Covering the encoder at the back of a servo motor, this part keeps out hose water (IP65) and carries the signal receptacle upright; 4,000 a year, at a low price. From the centre of the motor's rear face, it fits over a 72 mm pilot 4 mm high, on a gasket pressed to 0.8 mm, with M3 threads at (±35.5, ±22) that go through into the motor; encoder and wiring fill the pilot's width near the face and 64 mm behind it, and reach 36.5 mm back. The receptacle has a 38.1 mm square flange, four M3 screws 29.4 mm apart, and a 28.6 mm barrel that reaches 13.5 mm below the flange with its solder cups, and up to 60 mm is free behind the face.

A thin closed shell with a neck is a pressure die-casting, in A380; only the mouth, the neck's top and the receptacle's opening in it need milling.

The receptacle's flange sets the length: 38.1 mm plus about 1.5 mm at each end gives 41.2 mm. The neck's top is 50 mm above the axis, so the solder cups end some 5 mm above the encoder's wiring.

Inside, a 36.4 mm radius clears the pilot by 0.4 mm, and the rim left round it is 4.2 mm wide for the gasket. The end wall is 3.2 mm, with a shallow panel for the name.

Four lugs put the long M3 screws outside the sealed room, and their heads sit in corner reliefs 4 mm deep. Their threads open into the motor, so each 3 mm head needs a 1 mm aluminium sealing ring under it, which brings it flush with the end face. The receptacle's threads end blind in two ribs under the neck, so no water follows them. Outer walls have 0.8° of draft and the core 1.5°.

CAD program (CadQuery, mm):

```python
"""Encoder cap. z runs rearward from its machined mouth, 0.8 behind the motor's rear face, and y runs up.

REAR_AT, END_AT and SIGNAL_AT are millimetres behind the motor's mounting face, which lies 127 ahead of its rear face.
"""

import math
import cadquery as cq

REAR_AT = 127
END_AT = 169
STOCK = 0.5
METRIC = {2.5: (0.45, 2.9, 4.5, 2), 3: (0.5, 3.4, 5.5, 2.5), 4: (0.7, 4.5, 7, 3), 5: (0.8, 5.5, 8.5, 4), 8: (1.25, 9, 13, 6), 12: (1.75, 13.5, 18, 10)}
DRILL_POINT = 140
MOUTH = 0.2  # countersink at tapped holes
CAP_PILOT_D = 72
GASKET_GAP = 0.8
CAP_R, CAP_LUG_H, CAP_NECK_W, CAP_TOP, CAP_EDGE, CAP_DRAFT = 40, 26, 53, 50, 0.8, 0.8
CAP_L = END_AT - REAR_AT - GASKET_GAP
CAP_WALL, CAP_ROOF, CAP_END, CAP_CORED, CAP_PLAY, CAP_RIB_W = 3.5, 4, 3.2, 24, 0.4, 7.2
CAP_SCREWS = [(x, y) for x in (-35.5, 35.5) for y in (-22, 22)]
CAP_RELIEF_R, CAP_RELIEF = 3.6, 4
PANEL_W, PANEL_H, PANEL_R, PANEL_DEPTH = 60, 20, 4, 0.6
SIGNAL_SHELL = (38.1, 3, 29.4, 31.75, 19, 28.6, 3.1)  # shell 20, 1 1/4-18 UNEF
BARREL_L = 9
BARREL_PLAY = 1
SIGNAL_AT = 148.5
ROOF_THREAD, ROOF_BOSS = (5, 5.8), 7.5  # depth of thread and drill for a receptacle's screws, blind in bosses so deep


def lean(length, angle):
    return length * math.tan(math.radians(angle))


def drill_point(d):
    return lean(d / 2, 90 - DRILL_POINT / 2)


def tap_drill(d):
    return round((d - METRIC[d][0]) * 20 + 0.4) / 20


def tapped_hole(d, thread, drill, mouth=MOUTH):
    """Cutter for a tapped hole down from z = 0."""
    r, core = d / 2, tap_drill(d) / 2
    return (
        cq.Workplane("XZ")
        .polyline([
            (0, 0), (r + mouth, 0), (r, -mouth), (r, -thread),
            (core, -thread), (core, -drill), (0, -drill - drill_point(2 * core)),
        ])
        .close()
        .revolve(360, (0, 0), (0, 1))
    )


def flange_holes(shell):
    return [(x * shell[2] / 2, y * shell[2] / 2) for x in (-1, 1) for y in (-1, 1)]


def rounded_rect(width, height, radius):
    return cq.Sketch().rect(width, height).vertices().fillet(radius).reset()


def cap_outline(grow, top):
    """Round below, with four lugs and a neck up to top."""
    r, h, n = CAP_R + grow, CAP_LUG_H + grow, CAP_NECK_W / 2 + grow
    lug_x = math.sqrt(r**2 - h**2)
    neck_y = math.sqrt(r**2 - n**2)
    mid = r * math.sqrt(0.5)
    return (
        cq.Sketch()
        .segment((n, neck_y), (n, top))
        .segment((-n, top))
        .segment((-n, neck_y))
        .arc((-mid, mid), (-lug_x, h))
        .segment((-r, h))
        .segment((-r, -h))
        .segment((-lug_x, -h))
        .arc((0, -r), (lug_x, -h))
        .segment((r, -h))
        .segment((r, h))
        .segment((lug_x, h))
        .arc((mid, mid), (n, neck_y))
        .assemble()
        .vertices("not(<X or >X or >Y)")
        .fillet(4 - grow)
        .reset()
        .vertices(">Y")
        .fillet(2.5 + grow)
        .reset()
        .vertices("<X or >X")
        .fillet(2 + grow)
        .reset()
    )


def cap_room():
    radius = CAP_PILOT_D / 2 + CAP_PLAY
    n = (CAP_NECK_W - 2 * CAP_WALL + 1) / 2
    top = CAP_TOP - CAP_ROOF + 0.5
    neck_y = math.sqrt(radius**2 - n**2)
    return (
        cq.Sketch()
        .segment((n, neck_y), (n, top))
        .segment((-n, top))
        .segment((-n, neck_y))
        .arc((0, -radius), (n, neck_y))
        .assemble()
        .vertices()
        .fillet(3)
        .reset()
    )


CAP_GROW = lean(CAP_L, CAP_DRAFT)


def cap_casting():
    """Parted at its mouth; z = 0 is the mouth as machined."""
    casting = (
        cq.Workplane("XY")
        .placeSketch(
            cap_outline(CAP_GROW, CAP_TOP + CAP_GROW + 0.25),
            cap_outline(0, CAP_TOP + 0.25).moved(cq.Location((0, 0, CAP_L))),
        )
        .loft(ruled=True)
        .faces(">Z")
        .edges()
        .fillet(CAP_EDGE)
    )
    room = (
        cq.Workplane("XY", origin=(0, 0, -STOCK))
        .placeSketch(cap_room())
        .extrude(CAP_L + STOCK - CAP_END, taper=1.5)
        .faces(">Z")
        .edges()
        .fillet(1.5)
    )
    # two ribs under the neck take the receptacle's screws
    ribs = (
        cq.Workplane("XY", origin=(0, 0, CAP_L - CAP_END + 1))
        .pushPoints([(side * SIGNAL_SHELL[2] / 2, CAP_TOP - 0.5 - ROOF_BOSS / 2) for side in (-1, 1)])
        .placeSketch(rounded_rect(CAP_RIB_W, ROOF_BOSS, 2))
        .extrude(CAP_END - CAP_L - 1, taper=1)
    )
    # reliefs for the screw heads, and the sunk name panel
    reliefs = (
        cq.Workplane("XY", origin=(0, 0, CAP_L))
        .pushPoints([(x + math.copysign(4, x), y + math.copysign(4, y)) for x, y in CAP_SCREWS])
        .placeSketch(rounded_rect(8 + 2 * CAP_RELIEF_R, 8 + 2 * CAP_RELIEF_R, CAP_RELIEF_R))
        .extrude(-CAP_RELIEF, taper=4)
    )
    panel = (
        cq.Workplane("XY", origin=(0, 0, CAP_L))
        .placeSketch(rounded_rect(PANEL_W, PANEL_H, PANEL_R))
        .extrude(-PANEL_DEPTH, taper=15)
    )
    # core pins from the mouth
    pin = cq.Solid.makeCone(2.1, 1.45, CAP_CORED + STOCK, cq.Vector(0, 0, -STOCK))
    pins = cq.Workplane("XY").pushPoints(CAP_SCREWS).eachpoint(lambda loc: pin.moved(loc), True)
    return casting.cut(room).union(ribs).cut(reliefs).cut(panel).cut(pins)


CAP_SOCKET_Z = SIGNAL_AT - REAR_AT - GASKET_GAP


def make_encoder_cap():
    above = (
        cq.Workplane("XY")
        .box(4 * CAP_R, 10, 4 * CAP_L, centered=(True, False, True))
        .translate((0, CAP_TOP, 0))
    )
    screws = cq.Workplane("XY").pushPoints(CAP_SCREWS).circle(METRIC[3][1] / 2).extrude(CAP_L)
    # z points up out of the machined top
    on_top = cq.Plane(origin=(0, CAP_TOP, CAP_SOCKET_Z), xDir=(1, 0, 0), normal=(0, 1, 0))
    socket = cq.Workplane(on_top).circle((SIGNAL_SHELL[5] + BARREL_PLAY) / 2).extrude(-BARREL_L)
    tapped = tapped_hole(3, *ROOF_THREAD).val()
    threads = (
        cq.Workplane(on_top)
        .pushPoints(flange_holes(SIGNAL_SHELL))
        .eachpoint(lambda loc: tapped.moved(loc), True)
    )
    return cap_casting().cut(above).cut(screws).cut(socket).cut(threads)


result = make_encoder_cap()
```
